- Holds a robot's cable bundle still inside the base, just before it turns up through the first joint.
- It stands on a 2 mm floor plate. Four M3 × 6 screws come up through that plate on a 12 mm square; the square's centre on the plate's top is the datum.
- The bundle is 22 mm across and runs level, parallel to one side of the square. Its axis passes 30 mm to the side and 71 mm up. It must be gripped 37.5 mm along from the datum, to the left as one looks from the datum toward the bundle.
- A cable tie 4.8 mm wide does the gripping.
- Plate and bracket go in together from below, through a round opening of 136 mm whose centre lies 30 mm to the side of the datum, under the bundle, and 8 mm along, away from the grip.
- Pull on the bundle: 50 N in any direction. Nobody can reach in to hold a nut.
- 600 a year.

One sheet part with a single bend does this: 4 mm S235, laser-cut, bent and zinc plated.

The thickness comes from the threads. With no hand inside for nuts, the M3 holes are tapped in the foot, and 4 mm gives eight turns. Two of the holes begin 3.5 mm from the bend, less than the sheet's thickness, and bending would pull them out of round. So all four are drilled and tapped after it. The thickness also keeps the leg stiff. Its weakest place is the sloping neck, 15 mm wide. A 50 N sideways pull about 60 mm away bends it by 3,000 / 40 mm³ = 75 MPa, well under the steel's 235.

The grip point is not above the foot, so the leg leans across as it rises and then stands upright behind the bundle. The foot stays small, about 22 mm wide, and the whole bracket passes the opening.

Two slots of 9 × 4 mm, 16 mm apart, take the tie round the bundle. The leg's face lies 11 mm from the bundle's axis, so the cables rest against it when the tie is pulled tight. Square edges would chafe the cables, which twist with the joint just past the tie. So the two upright edges that face the bundle are rounded to 2.5 mm, the least for any edge that these cables meet. The rounding begins 4 mm below the bundle and runs on over the leg's top, so the neck keeps its full section. It is milled on the flat blank, before bending and plating.

CAD program (CadQuery, mm):

```python
"""Tie bracket. z is up, and z = 0 is the floor plate's top. The brief's datum is at x = 15, y = 8; the bundle runs along y at x = -15, z = 71, and is gripped at y = -29.5."""

import math
import cadquery as cq

TIE_SLOT = 8
CABLE_EDGE = 2.5  # the least radius of an edge that the cables meet
BRACKET_TIE = (-29.5, 71)
BRACKET_THICK = 4
BRACKET_SCREWS = [(x, y) for x in (9, 21) for y in (2, 14)]


def rounded_leg(leg):
    """A leg whose edges are round where the cables bear on it: from 15 under the tie's middle, up and over the top."""
    t, (y, z) = BRACKET_THICK, BRACKET_TIE
    top = cq.Workplane("YZ").center(y, z + 2.5).rect(40, 35).extrude(-t)
    head = leg.intersect(top)
    head = head.edges("|Z").edges("<X").fillet(CABLE_EDGE)  # it follows the round corners over the top
    return leg.cut(top).union(head)


t, (y, z) = BRACKET_THICK, BRACKET_TIE
bend = (-3, 19)
s = math.sqrt(0.5)

foot = (
    cq.Workplane("XZ", origin=(0, bend[1], 0))
    .moveTo(26, 0)
    .lineTo(t, 0)
    .threePointArc((t - 2 * t * s, 2 * t - 2 * t * s), (-t, 2 * t))
    .lineTo(0, 2 * t)
    .threePointArc((t - t * s, 2 * t - t * s), (t, t))
    .lineTo(26, t)
    .close()
    .extrude(bend[1] - bend[0])
    .edges("|Z and >X")
    .fillet(3)
)

leg = (
    cq.Workplane("YZ")
    .polyline([(-3, 2 * t), (19, 2 * t), (19, 24), (y + 9, z - 20), (y + 9, z + 15), (y - 9, z + 15), (y - 9, z - 26), (-3, 20)])
    .close()
    .extrude(-t)
)
leg = leg.edges("|X").edges(cq.selectors.BoxSelector((-t - 1, -40, 10), (1, 20, 60))).fillet(8)
leg = leg.edges("|X and >Z").fillet(3)

slots = cq.Workplane("YZ").pushPoints([(y, z - TIE_SLOT), (y, z + TIE_SLOT)]).slot2D(9, 4).extrude(-t)
screws = cq.Workplane("XY").pushPoints(BRACKET_SCREWS).circle(3 / 2).extrude(t)

result = foot.union(rounded_leg(leg)).cut(slots).cut(screws)
```
